The body of a laser welding head, 200 a year, joins the parts around the point where the horizontal beam turns down; that point is the datum. Behind it is a 64 mm flange with a 30 mm pilot, 4 mm long, and four M4 screws on a 55 mm circle; a lens barrel below and a camera adapter above have M36 x 1.5 noses 9 mm long. From above comes a mirror cell whose 34.45 mm land rocks just above a shoulder 17.2 mm up and whose top is at 46 mm; it needs two fine M3 adjusters facing two M4 plungers at 41 mm and an M4 pivot screw at 20 mm. A 0.45 kg monitor hangs on the right, and argon enters by an M5 fitting on the left and leaves by an M6 hose foot at the rear.

Mirror cell, lens and camera share one vertical axis, so I bore it in a solid aluminium block, 64 mm square, as wide as the round flange, and 115 mm high. Black anodising absorbs stray visible light, which would veil the camera's picture; of the laser's own 1064 nm, dyed black still reflects much.

The through bore is 32 mm. From above it opens to 34.5 mm and stops at 17.2 mm, which forms the shoulder under the cell. Both ends take M36 x 1.5 threads. The upper end lies at 60 mm, so the adapter's nose stops 5 mm above the cell. The rear has a 22 mm beam opening and a 30.05 mm seat, 5 mm deep.

Adjusters and plungers enter through the side walls at right angles, so each adjuster tilts one direction. Gas needs no outside pipe: a 4.2 mm drilling from the left meets the M6 hole at the rear, 44 mm below the beam, with 2.9 mm of wall left to the lens thread. Two M4 threads on the right carry the monitor.

CAD program (build123d, mm):

```python
"""Head block."""

import math
from build123d import *

def pair(dx, dy, x=0, y=0):
    """Two points, (dx, dy) apart, about (x, y)."""
    return [(x - dx / 2, y - dy / 2), (x + dx / 2, y + dy / 2)]


def circle(d, count, start=0, x=0, y=0):
    """A bolt circle about (x, y)."""
    angles = [math.radians(start + 360 * k / count) for k in range(count)]
    return [(x + d / 2 * math.cos(a), y + d / 2 * math.sin(a)) for a in angles]


PITCH = {2.5: 0.45, 3: 0.5, 4: 0.7, 5: 0.8, 6: 1, 8: 1.25, 10: 1.5, 12: 1.75}  # ISO 261 coarse
PILOT_PLAY = 0.05
HEAD_W = 64
HEAD_LOW = -55
HEAD_HIGH = 60
HEAD_THREAD = 36
HEAD_PITCH = 1.5
THREAD_L = 9
SPIGOT_PILOT = 30
SPIGOT_HOLES = circle(55, 4, 45)
APERTURE = 22
CELL_PIVOT_Z = 20
CELL_SCREW_Z = 41
CELL_BORE, HEAD_BORE, CELL_SHOULDER = HEAD_THREAD - HEAD_PITCH, 32, 17.2
ADJUSTER_D = 3
GAS_PORT_X = 23
GAS_PORT_Z = -44
BRACKET_HOLES = pair(0, 40, -12)
UP = (0, 0, 1)
REAR = (1, 0, 0)
LEFT = (0, 1, 0)
RIGHT = (0, -1, 0)
BELOW = (Align.CENTER, Align.CENTER, Align.MAX)
CUT = Mode.SUBTRACT


def wall(origin, normal):
    """The frame of an upright or sloping face: x across, y up, z outward."""
    return Location(Plane(origin, Vector(UP).cross(Vector(normal)), normal))


def over(points, z=0, frame=Location()):
    """Places at the points, looking along the frame's z."""
    return [frame * Pos(x, y, z) for x, y in points]


def under(points, z=0, frame=Location()):
    """Places at the points, looking against the frame's z."""
    return [place * Rot(180, 0, 0) for place in over(points, z, frame)]


def along_x(x=0, z=0):
    """A frame that looks rearward: its x and y are y and z."""
    return wall((x, 0, z), REAR)


def radial(r, z, turn=0):
    """Where a screw stands that comes from +y, or from so far round z."""
    return Rot(0, 0, turn) * wall((0, r, z), LEFT)


HEAD_REAR, HEAD_RIGHT = along_x(HEAD_W / 2), wall((0, -HEAD_W / 2, 0), RIGHT)
GAS_INLET = wall((GAS_PORT_X, HEAD_W / 2, GAS_PORT_Z), LEFT)


def slab(length, width, height, at=(0, 0, 0), radius=0, mode=Mode.ADD):
    """A block that stands on the point, its upright edges rounded."""
    with BuildSketch(Plane(at)) as outline:
        RectangleRounded(length, width, radius) if radius else Rectangle(length, width)
    extrude(outline.sketch, height, mode=mode)


def bore(places, d, depth):
    with Locations(*places):
        Cylinder(d / 2, depth, align=BELOW, mode=CUT)


def blind_thread(places, d, depth):
    """A tapped hole, drilled three pitches deeper."""
    bore(places, d, depth)
    bore(places, round(d - PITCH[d], 1), depth + 3 * PITCH[d])


with BuildPart() as block:
    slab(HEAD_W, HEAD_W, HEAD_HIGH - HEAD_LOW, (0, 0, HEAD_LOW))
    bore([(0, 0, HEAD_HIGH)], HEAD_BORE, HEAD_HIGH - HEAD_LOW)
    bore([(0, 0, HEAD_HIGH)], CELL_BORE, HEAD_HIGH - CELL_SHOULDER)
    bore(under([(0, 0)], HEAD_LOW), CELL_BORE, THREAD_L + 7)
    bore(over([(0, 0)], HEAD_HIGH) + under([(0, 0)], HEAD_LOW), HEAD_THREAD, THREAD_L + 3)  # M36 x 1.5
    bore([HEAD_REAR], APERTURE, HEAD_W / 2)
    bore([HEAD_REAR], SPIGOT_PILOT + PILOT_PLAY, 5)
    blind_thread(over(SPIGOT_HOLES, 0, HEAD_REAR), 4, 10)
    blind_thread(over([(0, GAS_PORT_Z)], 0, HEAD_REAR), 6, 6.5)
    bore([GAS_INLET], 5 - PITCH[5], HEAD_W / 2 + 1)  # leads the gas to the jointed hose
    bore([GAS_INLET], 5, 7)
    blind_thread(over(BRACKET_HOLES, 0, HEAD_RIGHT), 4, 10)
    bore([radial(HEAD_W / 2, CELL_SCREW_Z, turn) for turn in (0, -90)], ADJUSTER_D, HEAD_W / 2)  # M3 x 0.35
    bore([radial(HEAD_W / 2, CELL_SCREW_Z, turn) for turn in (180, 90)] + [radial(HEAD_W / 2, CELL_PIVOT_Z)], 4, HEAD_W / 2)

result = block.part
```
